Three fittings screw into a generator set's fuel tank: a breather, a level sender and a drain plug. All have an M30 x 1.5 thread 14 mm long under a hexagon 36 mm across flats, and seal with a ring under the hexagon. The tank is 4 mm mild steel with a 32 mm hole at each place. Two are in the deck and one is in the floor, facing down.

Design one threaded seat that serves all three. The breather has a riser 630 mm tall and weighs 1.6 kg. The sender and the breather also reach down into the tank, with tubes up to 27 mm across. The joint to the tank must be tight against diesel for good, and the thread must survive a spanner. We build 300 sets a year, so 900 seats.

A 4 mm plate has too little depth for an M30 thread, so the seat is a boss welded over the hole. It is turned from S235 bar, which welds to the tank: faced, drilled, tapped and parted off.

It stands 15 mm high, so the 14 mm thread ends 1 mm short of the plate. It is tapped right through, which lets the sender's and breather's tubes pass.

The outside is 50 mm. That leaves a 10 mm wall round the thread, and 9 mm of contact round the 32 mm hole. The free end has a 1 mm chamfer and keeps a flat face 48 mm across. The hexagon measures 41.6 mm over its corners, so it and its ring sit fully on that face.

The model, in FreeCAD:

```python
"""Tank boss."""

import FreeCAD as App
import Part
from FreeCAD import Vector

BOSSES = {"Deck boss": (25, 20, 8, 1.25), "Earth boss": (32, 25, 12, 1.75), "Pipe boss": (35, 12, 20, 1.5), "Tank boss": (50, 15, 30, 1.5)}  # across, high, thread, pitch

name = "Tank boss"

d, high, thread, _ = BOSSES[name]
profile = [(thread, 0), (d, 0), (d, high - 1), (d - 2, high), (thread, high)]
points = [Vector(across / 2, 0, z) for across, z in profile]
sketch = Part.Face(Part.makePolygon(points + [points[0]]))
boss = sketch.revolve(Vector(0, 0, 0), Vector(0, 0, 1), 360)

result = boss
Part.show(result)
```
